A robot hand stands on a hollow forearm. This piece joins the forearm to the robot arm, and stays on the arm when the hand is taken away.

- Arm side: ISO 9409-1-50-4-M6 flange, outside Ø63, four M6 threads on a 50 mm circle at 45°, and a Ø6 dowel on the same circle at 0°.
- Forearm side: bore Ø61 and a flange Ø86, 4 mm thick. The flange has four Ø4.5 holes on a 78 mm circle at 45°, and a Ø4.03 hole at 180° on that circle for a Ø4 dowel.
- M4 × 10 screws enter from the forearm's side.
- The forearm must return to the same position each time.
- The arm's M6 screw heads, Ø10, may stand inside the forearm's bore.
- Load: 10 N m of bending and 6.6 N m of twist.
- Dry, indoors. Ten a year.

Both neighbours are round and concentric, so this is a turned disc of 6061 with drilled holes. A Ø63 recess, 2 mm deep, drops over the arm's flange. On the other side a Ø60.96 spigot, 4 mm high, centres the forearm with 0.04 mm of play.

The rim is 7 mm thick. The M4 screws reach 6 mm into it, 1.5 diameters. The bending puts about 10 / 0.055 / 2 = 91 N on each of them, which is little. The Ø4 dowel is pressed into a Ø3.98 hole and sets the angle. If it took all the twist, it would carry 6.6 / 0.039 = 169 N.

Under the M6 heads 9 mm of metal remains. The heads end 30 mm from the axis, just inside the forearm's 30.5 mm bore radius. A Ø36 opening takes weight out of the middle and leaves 3.7 mm beside the M6 holes.

CAD program (FreeCAD, mm):

```python
"""Foot."""

import FreeCAD as App
import Part
from FreeCAD import Vector
from math import sqrt

SLIP = 0.04  # off a spigot that locates
PRESS = 0.02  # off a hole that holds a pin
CLEARANCE = {1.6: 1.8, 2: 2.2, 2.5: 2.7, 3: 3.4, 4: 4.5, 6: 6.6}
ARM_BORE = 61
FOOT_D, FOOT_LIP, FOOT_HIGH = 86, 7, 11  # the foot is an adapter plate that stays on the arm; the forearm's flange is screwed to it from outside
RIM_CIRCLE = 78
RIM_DOWEL = 4
RIM_SCREWS = [(a * RIM_CIRCLE / 2 * sqrt(0.5), b * RIM_CIRCLE / 2 * sqrt(0.5)) for a in (-1, 1) for b in (-1, 1)]
RIM_PIN = (-RIM_CIRCLE / 2, 0)
FOOT_CIRCLE, FOOT_PILOT, FOOT_DOWEL = 50, 63, 6  # fits over an arm's flange to ISO 9409-1-50-4-M6
FOOT_SEAT, FOOT_OPENING = 2, 36
FOOT_BOLTS = [(a * FOOT_CIRCLE / 2 * sqrt(0.5), b * FOOT_CIRCLE / 2 * sqrt(0.5)) for a in (-1, 1) for b in (-1, 1)]


def holes(points, d, depth):
    return [Part.makeCylinder(d / 2, depth, Vector(x, y, 0)) for x, y in points]


def turned(points):
    corners = [Vector(r, 0, z) for r, z in points]
    face = Part.Face(Part.makePolygon(corners + corners[:1]))
    return face.revolve(Vector(0, 0, 0), Vector(0, 0, 1), 360)


FOOT_R = (ARM_BORE - SLIP) / 2
FOOT_OUTSIDE = [(FOOT_R - 0.5, FOOT_HIGH), (FOOT_R, FOOT_HIGH - 0.5), (FOOT_R, FOOT_LIP), (FOOT_D / 2, FOOT_LIP), (FOOT_D / 2, 0.5), (FOOT_D / 2 - 0.5, 0)]
FOOT_INSIDE = [(FOOT_PILOT / 2 + 0.5, 0), (FOOT_PILOT / 2, 0.5), (FOOT_PILOT / 2, FOOT_SEAT), (FOOT_OPENING / 2, FOOT_SEAT), (FOOT_OPENING / 2, FOOT_HIGH)]


def make_foot():
    part = turned(FOOT_OUTSIDE + FOOT_INSIDE)
    cuts = holes(FOOT_BOLTS, CLEARANCE[6], FOOT_HIGH)
    cuts += holes([(FOOT_CIRCLE / 2, 0)], FOOT_DOWEL, FOOT_HIGH)
    cuts += holes(RIM_SCREWS, 4, FOOT_LIP)
    cuts += holes([RIM_PIN], RIM_DOWEL - PRESS, FOOT_LIP)
    return part.cut(cuts)


result = make_foot()
Part.show(result)
```
